This blade comes down on a fixed one and cuts gummed paper tape up to 80 mm wide. z = 0 is the fixed blade's top, x = 0 the tape's middle. The tape runs about 1.3 mm above z = 0.

It's fixed to the front of a hinged holder with two 4.5 mm holes at x = ±28, z = 11. Holder and blade rise 7.7 mm to let tape through. A spring always pushes the blade rearward with 9 N, so something must stop it swinging in over the fixed blade when it's up. The fixed edge reaches x = ±62.

Its slot in the tape guide spans x = ±55 and gives 7 mm of room in front of the shear plane. The rocker's arms come down to z = 19.5 beyond x = ±42.

Only about 20 N is available for the cut, and depth must be adjustable at assembly. Damp, gummy air. 2,000 a year.

With only 20 N, the blade can't chop the full width at once. Its edge is raked: 0.5 mm below the fixed top at x = -52 and 5 mm below it at x = 44. It cuts a short length at a time, from right to left.

At the right the edge runs on into a horn that reaches down to z = -13. With the blade raised 7.7 mm, the horn still reaches about 5 mm below the fixed blade's top, beyond the tape's edge. That keeps the sprung blade in front.

The blade is 2 mm stainless 420, laser cut, hardened and ground, because it works in damp air. The rear face stays flat for shearing, and the front is bevelled to a 22 degree edge, ground last.

Two upright slots give 1 mm of adjustment either way. The upper corners are cut away, and the top ends at z = 18, under the rocker's arms.

CAD program (CadQuery, mm):

```python
"""Moving blade. A raked edge runs without a break into the horn, which keeps the lifted blade on the fixed one. Slots set its depth. Here y runs up, with the fixed blade's top at y = 27, and z runs forward from the shear face at z = 0."""

from math import radians, tan
import cadquery as cq

THICK = 2
BLADE_SCREWS = [(x, 38) for x in (28, -28)]
BLADE_SET = 1
BLADE_EDGE, BLADE_BEVEL = [cq.Vector(-52, 26.5), cq.Vector(44, 22)], 22


def upright_slots(reach, points):
    """For M4 screws that are set so far up or down."""
    return cq.Workplane("XY").pushPoints(points).slot2D(2 * reach + 4.5, 4.5, 90).extrude(THICK)


a, b = BLADE_EDGE
edge = (b - a).normalized()
blade = (
    cq.Workplane("XY")
    .polyline([a, b + edge * 2, (b.x + 3, 14), (-a.x, 14), (-a.x, 37), (36, 45), (-36, 45), (a.x, 37)])
    .close()
    .extrude(THICK)
    .edges("|Z")
    .filter(lambda e: (e.Center() - a).Length > THICK)
    .fillet(2)
    .cut(upright_slots(BLADE_SET, BLADE_SCREWS))
)

bevel = (
    cq.Workplane(cq.Plane(origin=a - edge, xDir=cq.Vector(-edge.y, edge.x, 0), normal=edge))
    .polyline([(0, 0), (THICK / tan(radians(BLADE_BEVEL)), THICK), (0, THICK)])
    .close()
    .extrude((b - a).Length + 1)
)

result = blade.cut(bevel)
```
